- Top of a four-column tower on a classroom robot car; the base of a panning camera head is screwed on it.
- All positions are from the pan axis, x forward.
- Columns below: hexagonal, 4.7 mm across flats, with M3 threads, at x = −23.5, y = ±25 mm and x = 18.5, y = ±12.5 mm.
- Head's base above: 31 x 36 mm, with four M2 screws at x = ±11.8, y = ±14.3 mm and nuts underneath.
- A screw on the pan axis, with a 4 mm head, holds the head to its base. It is driven from below, through this part.
- The head weighs 63 g, of which 46 g can hang with its centre of mass about 40 mm out from the axis. Its servo stalls at 0.15 N m.
- Yearly need: 3,000.

Everything that this part joins is flat and held by screws, so it is a plate: 3 mm acrylic, cut by laser in one pass with all its holes.

The overhanging head bends it with 0.45 N x 40 mm, about 18 N mm. Even on the narrowest section, 36 mm less two column holes (44 mm³), that is 0.4 MPa, so thickness is no concern.

The outline follows the columns. It is 62 mm wide at the rear pair and narrows to 36 mm over the last 7 mm, where the front pair stands closer together. At least 2.9 mm of acrylic remains between a column's hole and the edge. The column holes are 3.2 mm and the base's are 2.4 mm, which lets the moulded base find its place. An 8 mm hole on the pan axis passes the screw and its driver, so the head can be put on after its base is screwed down.

The part in FreeCAD (millimetres):

```python
"""Platform."""

import FreeCAD as App
import Part
from FreeCAD import Vector

DECK_T = 3
M3_HOLE = 3.2
COLUMNS = [(7.5, 25), (49.5, 12.5)]
PLATFORM_X, PLATFORM_HALF, PLATFORM_NOSE, PLATFORM_HOLE = (2.5, 54), 31, (7, 18), 2.4
PAN_X = 31
BASE_HOLES = (23.6, 28.6)
SIDES = (-1, 1)


def mirrored(points):
    return [(x, side * y) for x, y in points for side in SIDES]


def outline(points, radius):
    wire = Part.makePolygon([Vector(x, y, 0) for x, y in points + points[:1]])
    plate = Part.Face(wire).extrude(Vector(0, 0, DECK_T))
    corners = [e for e in plate.Edges if e.BoundBox.ZLength > DECK_T / 2]
    return plate.makeFillet(radius, corners)


def hole(x, y, radius):
    return Part.makeCylinder(radius, DECK_T + 2, Vector(x, y, -1))


rear, front = (x - PAN_X for x in PLATFORM_X)
step, nose = front - PLATFORM_NOSE[0], PLATFORM_NOSE[1]
half = [(front, nose), (step, nose), (step, PLATFORM_HALF), (rear, PLATFORM_HALF)]
platform = outline(half + [(x, -y) for x, y in half[::-1]], 1.5)

holes = [hole(x, y, M3_HOLE / 2) for x, y in mirrored([(x - PAN_X, y) for x, y in COLUMNS])]
holes += [
    hole(side * BASE_HOLES[0] / 2, y, PLATFORM_HOLE / 2)
    for side, y in mirrored([(side, BASE_HOLES[1] / 2) for side in SIDES])
]
holes.append(hole(0, 0, 4))  # passes the screw on the pan axis and its driver

result = platform.cut(Part.makeCompound(holes))
Part.show(result)
```
